A small geared motor drives a large gear through a hole in a hub plate. It must come out from behind with its pinion still on, so something has to bridge the hole.
- Hub plate: a 36 mm hole, with an M4 thread 26 mm to either side of its centre.
- Motor: 32 mm across, 0.44 kg and 125 mm long. It has four M3 threads on a 26 mm circle and a centring collar, 15.9 mm across and 3 mm high.
- Pinion: 33 mm across. Its hub, 18 mm across, begins at the front of this piece, so nothing may stand up there.
- The gear mesh is set on assembly by shifting the motor slightly.
- Torque up to 3 N m. Launch at 10 g along and 6 g across the motor.
- One a year.

A flat plate between motor and hub does the job. The pinion passes the 36 mm hole, and two M4 screws free the whole drive from behind.

I make it 66 x 44 mm, which overlaps the hole by 4 mm on its narrow sides and reaches past both screws. The thickness is 4 mm: the motor's 3 mm collar disappears in the 16 mm bore, and the countersinks for the M3 screws are about 1.8 mm deep, so over 2 mm stays under each head. In a 2 mm plate almost nothing would.

The pinion's 18 mm hub is wider than the bore. If it began right at the front of the plate, it would touch with no gap and rub as it turns. So I have the pinion fixed 0.5 mm further forward on its shaft: a 0.5 mm feeler lies between hub and plate while the pinion's set screw is tightened, and is then drawn out. 7.5 mm of its 8 mm tooth width still mesh, and the plate stays plain.

The load is small. 3 N m on two screws 52 mm apart is 58 N each. The push on the pinion's teeth adds to that: 3 N m at its 15 mm pitch radius is 200 N, or 213 N along the 20 degree line of pressure, so 106 N a screw. That makes 164 N at worst, and an M4 screw drawn up to 2 kN holds 300 N by friction at 0.15. The M4 holes are 4.5 mm wide, and that half millimetre lets me set the mesh before tightening.

It is laser-cut from 6061-T6 and countersunk, with no other work.

The part in OpenSCAD (millimetres):

```openscad
// Motor plate.

$fn = 96;

MOTOR_SCREW_R = 13;
MOTOR_PLATE = [66, 44, 4];
MOTOR_PLATE_SCREWS = [[-26, 0], [26, 0]];

eps = 0.01;

function polar(r, a) = [r * cos(a), r * sin(a)];

function circle_of(r, count, start = 0) =
    [for (k = [0 : count - 1]) polar(r, start + k * 360 / count)];

// A hole down from z = 0 for a countersunk screw d, with the clearance diameter clear.
module sink(d, clear, depth) {
    r = clear / 2;
    head = 1.12 * d + 0.1;
    translate([0, 0, -depth - eps])
        cylinder(r = r, h = depth + 2 * eps);
    translate([0, 0, r - head])
        cylinder(r1 = r, r2 = head + eps, h = head - r + eps);
}

CLEAR_3 = 3.4;
CLEAR_4 = 4.5;
MOTOR_SCREWS = circle_of(MOTOR_SCREW_R, 4, 45);
size = MOTOR_PLATE;
corner = 8;
bore = 16;  // the pinion's hub is wider, so it is fixed 0.5 clear of the front face, over a feeler

difference() {
    linear_extrude(size[2])
        difference() {
            offset(r = corner)
                square([size[0] - 2 * corner, size[1] - 2 * corner], center = true);
            circle(d = bore);
            for (p = MOTOR_PLATE_SCREWS)
                translate(p) circle(d = CLEAR_4);
        }
    for (p = MOTOR_SCREWS)
        translate([p[0], p[1], size[2]]) sink(3, CLEAR_3, size[2]);
}
```
